A cap is wanted to keep hair and dust off the axle nut of a robot vacuum cleaner's wheel, and it must come off by hand tool when the wheel is changed. It sits in a round recess of 24.1 mm radius and 1.5 mm depth, on a flat seat 2.3 mm wide; from the recess's seat the axle's end stands 0.9 mm outward, and a fixed panel is 5.8 mm away, toward which the loaded wheel may lean by 2.9 mm. Four windows, each 2.05 × 4.4 mm with its outer edge 15 mm from the centre line and its middle 8 mm to either side, pass through the wheel's web, whose back lies 7.5 mm behind the seat; 200,000 caps are needed a year.

Only 2.9 mm remains between seat and panel once the wheel leans, so the cap is a shallow dome that rises 2.8 mm. It is hollowed behind the crown and clears the axle's end by 0.5 mm.

ABS is injection moulded with the snap hooks in one piece; two slides form the hooks' outer sides. Each of the four hooks is 1.15 mm thick and 4 mm wide, and grips behind the web with a 0.45 mm barb. Pressing it in strains the root by about 1.5 × 1.15 × 0.45 / 7.5² = 1.4%, which ABS stands for the few times a wheel is changed if the root is rounded. A sharp root could double the strain there, so each has a 0.5 mm radius.

The barbs' backs slope at 45°. They pull the cap onto its seat, and let go when it is prised. A 23.3 mm radius leaves a 0.8 mm gap round the edge for a thin blade. A plain edge would lie flat on the seat, though, and the blade couldn't get under it. So the underside of the edge has a notch between one pair of hooks, 6 mm wide, 1 mm deep and 0.7 mm high, for a blade 0.4 mm thick and up to 5 mm wide. Above the notch the edge is cut back by 0.5 mm, so that the blade can lean to about 51° from the face and reach nearly 0.4 mm under the lip; below a full edge it would stand at about 73° and reach less than 0.2 mm. Behind the notch the cap still covers 0.5 mm of the seat, which keeps dust out. The face carries a ring groove about 0.7 mm deep.

The model, in build123d:

```python
"""Hub cap. z runs along the axle, outward to the panel; the recess's seat is at z = -5.6."""

from build123d import *

RIB_DRAFT = 0.6
INBOARD = Vector(0, 0, 1)
THREAD_D = 4
DRIVE_Z = (-18.7, -11.2)
WHEEL_Z = (-4.1, -22)
WHEEL_WALL = 1.8
CAP_R = 23.3
CAP_SEAT_Z = -5.6
CAP_CROWN_Z = -2.8
CAP_RING_R, CAP_GROOVE = 6.2, (0.9, 0.8)
WEB_Z = DRIVE_Z[1] - 0.1
SNAP_X, SNAP_Y, SNAP, SNAP_BARB, SNAP_NOSE = 15, 8, (1.15, 4), 0.45, 2
ROOT_R = 0.5
NOTCH_W, NOTCH_DEPTH, NOTCH_H, NOTCH_LIP_BACK = 6, 1, 0.7, 0.5  # the lip above the notch is cut back


def drafted(sketch, way, angle=RIB_DRAFT, mode=Mode.ADD):
    """Extrudes a sketch along a vector, narrowing by the draft angle."""
    for face in sketch.faces():
        prism = Solid.extrude(face, way)
        sides = [f for f in prism.faces() if abs(f.normal_at().dot(way.normalized())) < 1e-6]
        add(prism.draft(sides, Plane(face.center(), z_dir=way), angle), mode=mode)


def snap_places():
    return [Location((way * SNAP_X, y), 90 - way * 90) for way in (1, -1) for y in (SNAP_Y, -SNAP_Y)]


catch, hollow = WEB_Z - WHEEL_WALL, SNAP_X - 1
with BuildPart() as cap:
    with BuildSketch(Plane.XZ):
        with BuildLine():
            TangentArc((0, CAP_CROWN_Z), (CAP_R, WHEEL_Z[0]), tangent=(1, 0))
            Polyline((CAP_R, WHEEL_Z[0]), (CAP_R, CAP_SEAT_Z), (hollow, CAP_SEAT_Z), (THREAD_D, CAP_CROWN_Z - 1.4),
                     (0, CAP_CROWN_Z - 1.4), (0, CAP_CROWN_Z))
        make_face()
    revolve(axis=Axis.Z)
    with BuildSketch(Plane.XY.offset(CAP_CROWN_Z)):
        Circle(CAP_RING_R + CAP_GROOVE[0] / 2)
        Circle(CAP_RING_R - CAP_GROOVE[0] / 2, mode=Mode.SUBTRACT)
    extrude(amount=-CAP_GROOVE[1], mode=Mode.SUBTRACT)
    # Four snap hooks, whose 45 degree backs hold the cap on its seat and let go when it is prised
    with BuildSketch(Plane.XY.offset(CAP_SEAT_Z)) as arms:
        with Locations(*snap_places()):
            Rectangle(*SNAP, align=(Align.MAX, Align.CENTER))
    drafted(arms.sketch, INBOARD * (catch - SNAP_NOSE - CAP_SEAT_Z))
    # Rounded roots, which spare the hooks when they bend
    fillet(cap.edges().filter_by(GeomType.LINE).filter_by(lambda e: abs(e.center().Z - CAP_SEAT_Z) < 1e-6), ROOT_R)
    with BuildSketch(Plane.XZ.offset(SNAP_Y), Plane.XZ.offset(-SNAP_Y)) as barbs:
        Polygon((SNAP_X - 0.5, catch + 0.5), (SNAP_X - 0.5, catch - SNAP_NOSE), (SNAP_X - 0.15, catch - SNAP_NOSE),
                (SNAP_X + SNAP_BARB, catch - SNAP_BARB - 0.2), (SNAP_X + SNAP_BARB, catch - SNAP_BARB), align=None)
        mirror(about=Plane.YZ)
    extrude(barbs.sketch, SNAP[1] / 2 - 0.2, both=True)
    # Notch between one pair of hooks, where a slanting blade gets under the edge
    notch_x, lip_x = CAP_R - NOTCH_DEPTH, CAP_R - NOTCH_LIP_BACK
    with BuildSketch(Plane.XZ) as notch:
        Polygon((notch_x, CAP_SEAT_Z - 1), (CAP_R + 1, CAP_SEAT_Z - 1), (CAP_R + 1, CAP_CROWN_Z), (lip_x, CAP_CROWN_Z),
                (lip_x, CAP_SEAT_Z + NOTCH_H), (notch_x, CAP_SEAT_Z + NOTCH_H), align=None)
    extrude(notch.sketch, NOTCH_W / 2, both=True, mode=Mode.SUBTRACT)

result = cap.part
```
